On each side of the truck a 3 mm pull rope hangs from an emergency switch down to the wheel arch. Please design its lower anchorage; we need 300 a year.

The arch is a painted steel strip, 12.7 mm thick and 108 mm wide, rolled to an outside radius of 200 mm. The rope comes down vertically, 23 mm in from the strip's outer edge and 30 mm to the cabinet side of the arch's crown. There the arch's surface is tilted 8.6° from level. Nothing may stand out past the strip's outer edge. The rope is tied by hand and must not slip off. Take 1,000 N in the rope when somebody falls into it.

A closed hole keeps the rope from slipping off, and a flat tab is the least that can hold one. The tab is laser cut from 4.76 mm S355 and welded upright on the arch.

It is 28 mm wide, so it ends 9 mm inside the strip's edge. The 10 mm hole passes a doubled 3 mm rope, and sits 18 mm up so that fingers can get round it. Above it 9 mm of metal remains, and the top corners are rounded at 12 mm where hands and rope pass.

Standing square on the arch, the tab leans 8.6° from the rope. Of 1,000 N, 150 N therefore bends it across its thin side. The rope pulls on the top of the hole, 23 mm up: 3.45 N·m at the weld. With the direct pull that makes about 40 MPa, so thicker plate would gain nothing.

The part in build123d (millimetres):

```python
"""Rope eye."""

import math
from build123d import *

T5 = 4.76


def shape(points, mode=Mode.ADD):
    """Sketch: a polygon; a third number rounds that corner."""
    face = Face(Wire.make_polygon([(p[0], p[1], 0) for p in points]))
    for u, v, radius in (p for p in points if len(p) > 2 and p[2]):
        face = face.fillet_2d(radius, [min(face.vertices(), key=lambda c: math.hypot(c.X - u, c.Y - v))])
    add(face, mode=mode)


def discs(points, d, mode=Mode.ADD):
    with Locations(*points):
        Circle(d / 2, mode=mode)


def holes(points, d):
    discs(points, d, Mode.SUBTRACT)


with BuildPart() as eye:
    with BuildSketch(Plane.XZ):
        shape([(-14, 0), (14, 0), (14, 32, 12), (-14, 32, 12)])
        holes([(0, 18)], 10)
    extrude(amount=T5 / 2, both=True)

result = eye.part
```
